This conductor takes a battery module's full current from its last cell down to the module's fuse. Origin: the middle of the terminal's top face; x leads away from the cells, y sideways, z up.

- Weld face: an aluminium terminal, 16 mm in diameter, laser welded from above.
- Bolted face: the top of a copper fuse blade with an M6 bolt at x 92, y 40, z −61.5.
- The fuse's body fills x 73 to 111, y −44 to 24, z −82 to −44.
- An earthed steel band ends at x 46.3. Live metal must stay 8 mm from it.
- 100 A continuous, at no more than 2 A/mm² between the joints.
- Other wiring passes close by, so the length between the joints must not be left bare.
- Yearly need: 22,000.

The two joints differ in all three directions, yet two bends are enough if the sideways shift is cut into the blank.

I blank the tab from 2 mm aluminium 1050-H14 and bend it on the brake. Aluminium suits the weld. The strip is 28 mm wide, so 56 mm² carries 1.8 A/mm² at 100 A.

It runs out flat to x 62.5 and turns down there, 15 mm clear of the earthed band. On the way down it slants at 45° and moves 40 mm sideways. It must do so before it turns out again, because the fuse's body is in the way up to y 24; the lower foot starts at y 26 and passes beside it.

A 4 mm hole shows the laser the terminal's centre, and a 6.6 mm hole takes the bolt. The bolted end is nickel plated against the copper, and epoxy insulates the strip between its ends.

The part in build123d (millimetres):

```python
"""Fuse tab. From the last cell's terminal, which is its origin, down and across to the fuse's blade."""

import math
from build123d import *

CLEAR = {3: 3.4, 4: 4.5, 5: 5.5, 6: 6.6, 16: 17.5}  # ISO 273 clearance holes
T = 1.5
CELL_T = 50
CELL_H = 115
TERMINAL_H = 3
TERMINAL_Y = 55
CELLS = 8
FILM_T = 0.5
CELL_GAP = 2
CELL_PITCH = CELL_T + CELL_GAP
ROW_HALF = (CELLS * CELL_PITCH - CELL_GAP) / 2
BLOCK_X = -36
ROW_Y = 85
CELL_XS = [(k - (CELLS - 1) / 2) * CELL_PITCH for k in range(CELLS)]
CELL_Z = T + FILM_T
SHOULDER_Z = CELL_Z + CELL_H
LINK_Z = SHOULDER_Z + TERMINAL_H
INNER_Y = ROW_Y - TERMINAL_Y
LINK_T = 2
LINK_W = 28
LINK_R = 3
SIGHT_D = 4
SEAT_X = ROW_HALF + 29
TAB_END = 8.5
CONN_X = 238
BAR_T = 3
FUSE_PITCH, INSULATOR_H = 100, 40
SUPPORT_RAIL_H = 12.5
SUPPORT_Z = T + SUPPORT_RAIL_H
LIVE_Z = SUPPORT_Z + T + INSULATOR_H  # underside of the fuse's blades


def disc(d, u=0, v=0):
    with BuildSketch(mode=Mode.PRIVATE) as sketch:
        with Locations((u, v)):
            Circle(d / 2)
    return sketch.face()


def strip(points, t, r=None):
    """The section of sheet t thick along a centre line, bent with inner radius r."""
    mean = (t if r is None else r) + t / 2
    points = [Vector(p) for p in points]
    ways = [(b - a).normalized() for a, b in zip(points, points[1:])]
    lefts = [Vector(-w.Y, w.X) for w in ways]
    edges, ends = [], []
    for side in (t / 2, -t / 2):
        first = last = points[0] + lefts[0] * side
        for k, corner in enumerate(points[1:-1]):
            turn = math.atan2(ways[k].cross(ways[k + 1]).Z, ways[k].dot(ways[k + 1]))
            radius = math.copysign(mean, turn)
            centre = corner - ways[k] * mean * math.tan(abs(turn) / 2) + lefts[k] * radius
            arc = [centre + n * (side - radius) for n in (lefts[k], (lefts[k] + lefts[k + 1]).normalized(), lefts[k + 1])]
            edges += [Edge.make_line(last, arc[0]), Edge.make_three_point_arc(*arc)]
            last = arc[2]
        ends.append((first, points[-1] + lefts[-1] * side))
        edges.append(Edge.make_line(last, ends[-1][1]))
    return Face(Wire(edges + [Edge.make_line(a, b) for a, b in zip(*ends)]))


def across(axis, at):
    """The sketch plane square to an axis: (y, z) across X, (x, z) across Y, (x, y) across Z."""
    return {"X": Plane.YZ.offset(at), "Y": Plane.XZ.offset(-at), "Z": Plane.XY.offset(at)}[axis]


def pad(axis, a, b, *sketches, mode=Mode.ADD):
    """Extrudes sketches along an axis from a to b."""
    plane = across(axis, min(a, b))
    extrude([plane * s for s in sketches], abs(b - a), dir=getattr(Axis, axis).direction, mode=mode)


def cut(axis, a, b, *sketches):
    pad(axis, a, b, *sketches, mode=Mode.SUBTRACT)


z, drop, x, y = LINK_T / 2, LIVE_Z + BAR_T - LINK_Z, CONN_X - BLOCK_X - CELL_XS[-1], FUSE_PITCH - 2 * INNER_Y
leg, middle = SEAT_X + TAB_END - CELL_XS[-1], z + drop / 2
with BuildPart() as tab:
    pad("Y", -LINK_W, y + LINK_W, strip([(-LINK_W / 2, z), (leg, z), (leg, drop + z), (x + LINK_W / 2, drop + z)], LINK_T))
    pad("X", -LINK_W, x + LINK_W, strip([(0, LINK_W), (0, middle + y / 2), (y, middle - y / 2), (y, drop - LINK_W)], LINK_W, LINK_R), mode=Mode.INTERSECT)
    ends = tab.edges().filter_by(Axis.Z).group_by(Axis.X)
    fillet(ends[0] + ends[-1], LINK_R)
    cut("Z", drop, LINK_T, disc(SIGHT_D), disc(CLEAR[6], x, y))

result = tab.part
```
